Design the motor-side half of a gearbox that drives a toy robot's foot. A cover closes it in a flat plane; positions run from the 3 mm wheel axle in that plane, forward, up and outward.

- Two 2 x 14 mm gear pins, 12.6 and 22.7 forward. Their gears have 7.9 mm tip radius and reach 1.5 and 4.5 outward. The axle's gear has 10.4 mm; its teeth turn in the cover, and its 6.4 mm hub reaches 2.5 outward.
- A flat 130 motor, 32.8 forward: 6.15 mm boss, M2 holes 6.2 above and below.
- Two 4 mm pegs of the foot, 51 forward, 3 up and 18.5 back, 4.5 down, with shoulders 20.95 outward.
- A wheel, whose near face is 21.1 outward.
- The cover's two 2.6 x 8 tapping screws, 45.8 forward, 4.5 down and 15.5 back, 5 up; they reach 5 outward. The cover has sockets 1.2 deep for their 5.5 mm bosses.

The axle turns at 100 rpm and loads its bearing here with up to 9 N. Room: 61 forward, 25 back, 15 up, 13.5 down; but more than 12.5 forward or back the foot's floor leaves 11.7 down, and two webs of the foot, 12 and 38 forward, leave 11 up. Greased, indoors; 120,000 a year.

One moulding has to hold motor, gear pins and axle at exact centres, so all bores run along the pull of one mould. PA6 is tough and makes a fair greased bearing for a steel axle, so no bush is needed.

Walls are 1.6 mm and the inside is 5.1 mm deep, 0.6 mm more than the gears need. The outline rises round the axle's gear and leaves 0.4 mm over its teeth.

A long boss carries the axle right out to the wheel. Only its outer 2.6 mm bears, and the rest is relieved: 9/(3 x 2.6) = 1.2 MPa. Short posts round the pins set the gears sideways.

The front peg has a round hole. The rear one has a slot with 0.46 mm of play each way, so that the case goes on however the two mouldings shrink. The motor is screwed to the outside by its face.

The model, in CadQuery:

```python
"""Gear case. The origin is on the floor under the foot's ankle: the axle crosses the parting at x = -7, y = 26, z = 15. Outward is +x, forward -y, up +z."""

import math
import cadquery as cq

DRAFT, RIB_DRAFT, PIN_DRAFT = 1, 0.6, 0.65
RUN = 0.3  # play of a moulded running fit
BOSS_D = 5.5
PILOT_D = 2.05
SPIGOT = 1.2

PEG_D = 4
MODULE = 0.5
PINION = 10
GEAR = 30
LAST_GEAR = 40
MESH_PLAY = 0.1
WHEEL_D = 30
WHEEL_X = 14.1
AXLE = (3, 44)
DRIVE_AT = (26, WHEEL_D / 2)
SECOND_AT = (DRIVE_AT[0] - MODULE * (PINION + LAST_GEAR) / 2 - MESH_PLAY, DRIVE_AT[1])
FIRST_AT = (SECOND_AT[0] - MODULE * (PINION + GEAR) / 2 - MESH_PLAY, DRIVE_AT[1])
MOTOR_AT = (FIRST_AT[0] - MODULE * (PINION + GEAR) / 2 - MESH_PLAY, DRIVE_AT[1])
CASE_X, CASE_ROOM, CASE_WALL, MOUNT_PLAY = -7, 5.1, 1.6, 0.35
GEAR_STEP, GEAR_PIN = 3, (2, 14)
GEAR_PIN_X, GEAR_X = CASE_X + 1, CASE_X + CASE_ROOM - 0.6  # middle of the pins, and outer face of the first gear
CASE_MOUNTS, CASE_SCREWS = [(-25, 18), (44.5, 10.5)], [(-19.8, 10.5), (41.5, 20)]
CASE = [(-29.5, 14), (-24, 4.6), (16, 4.6), (21, 2.6), (31, 2.6), (36, 4.6), (49, 6.4), (49, 14), (47, 22.5), (43, 25.8),
        (31, 27.4), (21, 27.4), (12, 25.2), (-11, 25.2), (-27.5, 22), (-29.5, 19)]
MOTOR_BOSS = (6.15, 1.6)
MOTOR_HOLES = 12.4


def bow(r, start, end, at=(0, 0)):
    """Part of an outline: an arc between two angles."""
    return [polar(r, start + (end - start) * k / 6, at) for k in range(7)]


def polar(r, degrees, at=(0, 0)):
    return at[0] + r * math.cos(math.radians(degrees)), at[1] + r * math.sin(math.radians(degrees))


def slope(degrees):
    return math.tan(math.radians(degrees))


def inset(ring, by):
    """The outline with every side moved inward by that much."""
    moved = []
    for before, p, after in zip(ring[-1:] + ring, ring, ring[1:] + ring[:1]):
        u, v = (cq.Vector(a[1] - b[1], b[0] - a[0]).normalized() for a, b in ((before, p), (p, after)))
        shift = (u + v) * (by / (1 + u.dot(v)))
        moved.append((p[0] + shift.x, p[1] + shift.y))
    return moved


def polygon(work, ring):
    return work.polyline(ring).close()


def slot(work, ring):
    """Two bows of seven points each, joined by straight sides."""
    return (
        work.moveTo(*ring[0])
        .spline(ring[1:7], includeCurrent=True)
        .lineTo(*ring[7])
        .spline(ring[8:], includeCurrent=True)
        .close()
    )


def prism(draw, outline, h0, h1, draft, true_at):
    """An outline drawn up from h0 to h1 above the parting. It narrows on the way."""
    low, high = (inset(outline, (h - true_at) * slope(draft)) for h in (h0, h1))
    work = draw(cq.Workplane("YZ", origin=(CASE_X + h0, 0, 0)), low)
    return draw(work.workplane(offset=h1 - h0), high).loft(ruled=True)


def lathe(at, profile):
    """A profile of (radius, h) turned about the pull."""
    return cq.Workplane("YX", origin=(CASE_X, *at)).polyline(profile).close().revolve(360, (0, 0), (0, 1))


def post(at, d, h0, h1, draft=DRAFT):
    """A round of diameter d at h0."""
    return lathe(at, [(0, h0), (d / 2, h0), (d / 2 - (h1 - h0) * slope(draft), h1), (0, h1)])


def rear_mount(r):
    """A slot, so that the case goes on both of the foot's pegs however the two mouldings shrink."""
    y, z = CASE_MOUNTS[1]
    return bow(r, -90, 90, (y + MOUNT_PLAY, z)) + bow(r, 90, 270, (y - MOUNT_PLAY, z))


outside = CASE_ROOM + CASE_WALL
pin_end = GEAR_PIN[1] / 2 + GEAR_PIN_X - CASE_X + 0.1
end = WHEEL_X - RUN / 2 - CASE_X

case = prism(polygon, CASE, 0, outside, DRAFT, true_at=0)
for at, d in ((DRIVE_AT, 5.6), (CASE_MOUNTS[0], PEG_D + 3)):  # axle bearing and front mount
    case = case.union(post(at, d, 5, end, 0.6))
case = case.union(prism(slot, rear_mount(PEG_D / 2 + 1.5), 5, end, 0.6, true_at=5))
for at in (FIRST_AT, SECOND_AT):
    case = case.union(post(at, 4.2, 5, pin_end + 0.9))
for at in CASE_SCREWS:
    case = case.union(post(at, 4.8, 5, outside + 1.4))

case = case.cut(prism(polygon, inset(CASE, CASE_WALL), -1, CASE_ROOM, DRAFT, true_at=0))

for k, at in enumerate((FIRST_AT, SECOND_AT)):
    face = GEAR_X - k * GEAR_STEP - CASE_X + 0.12
    r = GEAR_PIN[0] / 2
    case = case.union(post(at, 3.7, face, CASE_ROOM + 1, -0.5))  # sets the gear along its pin
    case = case.cut(lathe(at, [(0, face - 0.5), (r + 0.6, face - 0.5), (r + 0.02, face + 0.1), (r + 0.02, pin_end), (0, pin_end)]))

for at, r in ((DRIVE_AT, AXLE[0] / 2 + 0.11), (CASE_MOUNTS[0], PEG_D / 2 + 0.11)):  # only the outer end bears
    case = case.cut(lathe(at, [(0, 3), (r + 0.45, 3), (r + 0.15, end - 2.8), (r, end - 2.6), (r, end + 0.5), (0, end + 0.5)]))
case = case.cut(prism(slot, rear_mount(PEG_D / 2 + 0.11), -1, end + 0.5, PIN_DRAFT, true_at=end))

# Holes for tapping screws, cored down to the wall, each with a lead-in
r, h0, deep = PILOT_D / 2 + 0.04, -SPIGOT, outside + 1.4 - 0.9
for at in CASE_SCREWS:
    case = case.union(post(at, BOSS_D, h0, CASE_ROOM + 1, -RIB_DRAFT))
    case = case.cut(lathe(at, [(0, h0 - 0.5), (r + 0.7, h0 - 0.5), (r, h0 + 0.4), (r - (deep - h0) * slope(PIN_DRAFT), deep), (0, deep)]))

for k in (1, -1):
    case = case.cut(post((MOTOR_AT[0], MOTOR_AT[1] + k * MOTOR_HOLES / 2), 2.3, 4, 10, 0))
case = case.cut(post(MOTOR_AT, MOTOR_BOSS[0] + 0.1, 4, 10, 0))

result = case
```
